A mower's track sprocket is a flat steel plate, 8 mm thick with a 44.3 mm bore. It needs a hub that puts it on the reducer's output shaft. The shaft is 25 mm with an 8 x 7 key, 32 long, standing 3 mm proud. From the shaft's shoulder, our datum, the plate's middle must lie at 30 and the shaft ends at 43, with an M8 thread in its end for a 34 mm washer. Lightening holes in the plate begin 37 mm from the axis. The torque reverses and reaches 90 N m. The plate must run true, as its teeth enter narrow pockets in the track. Mud and water all day. We need 1,200 a year.

Plate and hub become one piece by welding, so the hub is S235, turned from 50 mm bar. The first 26 mm keep the full diameter, and their shoulder sets the plate's middle at 30. A 44 mm spigot centres the plate and stands 10 past it, room for a weld on the outer side too.

Length is 44, 1 mm more than the shaft, so the end washer clamps the hub against the shoulder. Welding would spoil a finished bore. It is only drilled undersize at first. Once the plate is on, the piece is chucked so that the plate runs true, and the bore is turned, reamed to 25 and broached for the key. A reamer alone would follow the drilled hole.

At 90 N m the key pushes with 90 / 0.0125 = 7,200 N. Its straight 24 mm, 3 high, press the hub with 100 MPa, which mild steel takes. Over the keyway 6.2 mm of wall remain at the spigot. Hub and sprocket are powder coated together, with the bore, the keyway and both end faces masked. Powder in the bore would keep the shaft out, and on the end faces it would creep and let the end bolt go slack. The bare faces are greased when the hub goes on.

CAD program (FreeCAD, mm):

```python
"""Sprocket hub."""

import FreeCAD as App
import Part
from FreeCAD import Vector

TRACK_Y = 376
SPROCKET_T = 8
HUB_D, HUB_SPIGOT_D, HUB_L, HUB_Y = 50, 44, 44, 346  # sprocket hub
OUTPUT_D, OUTPUT_KEY_W, OUTPUT_KEY_TOP = 25, 8, 15.8  # reducer shaft, DIN 6885 key


def turned(*profile):
    """A round piece about Z from its half section (radius, z), on the XZ plane."""
    points = [Vector(r, 0, z) for r, z in profile]
    face = Part.Face(Part.makePolygon(points + points[:1]))
    return face.revolve(Vector(0, 0, 0), Vector(0, 0, 1), 360)


step, bore, spigot = TRACK_Y - SPROCKET_T / 2 - HUB_Y, OUTPUT_D / 2, HUB_SPIGOT_D / 2
hub = turned((bore + 0.5, 0), (HUB_D / 2 - 1, 0), (HUB_D / 2, 1), (HUB_D / 2, step), (spigot, step), (spigot, HUB_L - 1), (spigot - 1, HUB_L),
             (bore + 0.5, HUB_L), (bore, HUB_L - 0.5), (bore, 0.5))
keyway = Part.makeBox(OUTPUT_KEY_TOP, OUTPUT_KEY_W, HUB_L, Vector(0, -OUTPUT_KEY_W / 2, 0))

result = hub.cut(keyway)
Part.show(result)
```
